Weld spatter falls on the guide rail of our robot floor track, and the beam's side looks unfinished. Design one cover for the right side that deals with both.

Heights are from the floor, and lengths from the bed's near end, in mm. The beam's outer face runs from 15 to 3,985 long and from 42 to 202 high, with its edges rounded to 12. It has nine M4 threads at height 160, at 150 and then every 462.5. A shelf is later bolted on through the cover, with M8 screws at 30 and 98, height 178.

Ten gussets, 15 thick with 6 weld beads, stand out from the beam up to height 114. They are 65 either side of 150, 1,075, 2,000, 2,925 and 3,850. They stand on foot plates that pass under the beam, with their tops at 42.

Inside the beam's face, the middle of the rail, which is 28 wide, is 60 in, the moving deck's top is at 302, and the robot's base begins 80 in. People lean on the cover with 300 N. 60 a year.

One folded sheet does both jobs: a side against the beam and a flange over the rail. I use 3 mm S235, laser cut, folded once and painted.

The flange's top is at 322 mm, so its underside clears the deck by 17 mm. It reaches 72 mm in from the beam's face, over all but 2 mm of the rail, and stays 8 mm short of the robot's base. The worst 300 N lean pushes inward at the top, 132 mm above where the beam's flat face stops backing the sheet. Spread over some 200 mm of sheet, those 40 N m give about 130 MPa.

Ten notches, 33 mm wide and open at the bottom, let the cover drop over the gussets and their welds. A 15 mm gusset and its two 6 mm beads would fill a 27 mm notch, and a welded gusset can easily stand 2 or 3 mm out of place. The beads end at height 120 and the notches at 123, which leaves 3 mm above them as well as on either side. The lower edge stops 2 mm above the foot plates.

Nine holes must match nine threads over nearly 4 m. Only the middle one is round and locates the cover. The other eight are slots 9 mm long, which absorb the errors of both parts. Two 9 mm holes pass the shelf's screws.

The part in CadQuery (millimetres):

```python
"""Right cover. x runs outward from the beam's outer face, y along the bed from its middle (2,000 from the near end), and z up from the floor."""

import cadquery as cq

CLEAR = {4: 4.5, 5: 5.5, 6: 6.6, 8: 9.0, 10: 11.0, 12: 13.5, 16: 17.5}  # ISO 273, medium
SLOT_PLAY = 4.5  # along the slots of the long sheets
LENGTH = 4000
FOOT_INSET, FOOT_COUNT = 150, 5
FOOT_PITCH = (LENGTH - 2 * FOOT_INSET) / (FOOT_COUNT - 1)
FOOT_YS = [FOOT_INSET + k * FOOT_PITCH for k in range(FOOT_COUNT)]
SOLE_T = 20
FOOT_T = 20
FOOT_LIFT = 2
GUSSET_H = 72
GUSSET_T = 15
GUSSET_SPAN = 130
BED_Z = SOLE_T + FOOT_LIFT + FOOT_T
END_T = 15
BEAM_L = LENGTH - 2 * END_T
STATIONS = [FOOT_INSET + k * FOOT_PITCH / 2 for k in range(2 * FOOT_COUNT - 1)]
COVER_T, COVER_TOP, COVER_FLANGE, COVER_LIFT, COVER_R, BEAD_ROOM = 3, 322, 75, 2, 5, 6
NOTCH_PLAY = 3  # beyond the beads, for gussets welded out of place
COVER_SCREW_Z = 160  # a screw at each station: the middle one locates the cover, the others lie in slots
SHELF_L = 120
SHELF_Y = 4
SHELF_Z = 148
SHELF_SCREW_Z = SHELF_Z + 30
SHELF_SCREW_YS = [SHELF_Y + SHELF_L / 2 + s * 34 for s in (-1, 1)]

bend_z = COVER_TOP - 2 * COVER_T  # the bend's inner radius is the sheet's thickness
cover = (
    cq.Workplane("XZ")
    .moveTo(0, BED_Z + COVER_LIFT)
    .lineTo(COVER_T, BED_Z + COVER_LIFT)
    .lineTo(COVER_T, bend_z)
    .tangentArcPoint((-COVER_T, COVER_TOP), relative=False)
    .lineTo(COVER_T - COVER_FLANGE, COVER_TOP)
    .lineTo(COVER_T - COVER_FLANGE, COVER_TOP - COVER_T)
    .lineTo(-COVER_T, COVER_TOP - COVER_T)
    .tangentArcPoint((0, bend_z), relative=False)
    .close()
    .extrude(BEAM_L / 2, both=True)
    .edges("|Z and <X")
    .fillet(COVER_R)
)

side = cq.Workplane("YZ", origin=(0, -LENGTH / 2, 0))
notches = (
    side.pushPoints([(y + s * GUSSET_SPAN / 2, BED_Z) for y in FOOT_YS for s in (-1, 1)])
    .rect(GUSSET_T + 2 * (BEAD_ROOM + NOTCH_PLAY), 2 * (GUSSET_H + BEAD_ROOM + NOTCH_PLAY))
    .extrude(COVER_T)
    .edges("|X")
    .fillet(BEAD_ROOM)
)
shelf_holes = (
    side.pushPoints([(y, SHELF_SCREW_Z) for y in SHELF_SCREW_YS])
    .circle(CLEAR[8] / 2)
    .extrude(COVER_T)
)
slots = (
    side.pushPoints([(y, COVER_SCREW_Z) for y in STATIONS if y != LENGTH / 2])
    .slot2D(SLOT_PLAY + CLEAR[4], CLEAR[4])
    .extrude(COVER_T)
)
middle_hole = side.center(LENGTH / 2, COVER_SCREW_Z).circle(CLEAR[4] / 2).extrude(COVER_T)

result = cover.cut(notches).cut(shelf_holes).cut(slots).cut(middle_hole)
```
